In the middle of a small lifting gate on a bird cage, one upright member is missing. Its neighbours are the two legs of a 2 mm wire arch, 14.7 mm to either side, which leave 27.4 mm between them. Between the crossbars that must be closed to under 13 mm; above them, fixed cage wires lie close behind the gate.

Heights are from the centre of the gate's lower crossbar:
- The crossbars, 2 mm wire, are at 0 and 132.5 mm. The member is welded to both.
- The arch closes above in a half circle centred at 139.5 mm, with its inner edge at 153.2 mm.
- A cage wire lies under the gate, its top at -3.5 mm.

The gate closes by its own weight and is lifted by hand, so loads are slight. It is coated 80 µm after welding. Quantity: 80,000 a year.

A straight 2 mm wire on the middle line splits the opening into two gaps of 14.7 - 2 = 12.7 mm, inside the limit. It is as thick as the crossbars, so the resistance welds heat both wires alike.

It is 141.5 mm long. The lower end runs 2 mm past its crossbar for a full weld and stops 1.5 mm above the cage wire. The upper end runs 7 mm past the other crossbar, to the centre of the arch's half circle. There it is surrounded by the arch, so the cut end does not stand out where a hand lifts the gate.

With no bends or holes, it is simply straightened and cut from S355 steel wire. Both ends are alike, so it can go into the welding jig either way up.

The part in CadQuery (millimetres):

```python
"""Gate wire. It lies along x, upper end toward +x, with its middle at the origin; the lower crossbar's centre is at x = -68.75."""

import cadquery as cq

WIRE = 2
CROSS = 3
REST = (WIRE + CROSS) / 2  # between centres, where a gate wire lies on a 3 mm cage wire
CROSS_PITCH = 135
ARCH_RISE = 7
GATE_TAIL = 2
GATE_BARS = 5, CROSS_PITCH + REST  # crossbars, over the centre of the cage wire under the gate; the upper one rests on the next cage wire
GATE_LEG = GATE_TAIL + GATE_BARS[1] - GATE_BARS[0] + ARCH_RISE
d = WIRE
length = GATE_LEG

result = cq.Workplane("YZ").workplane(offset=-length / 2).circle(d / 2).extrude(length)
```
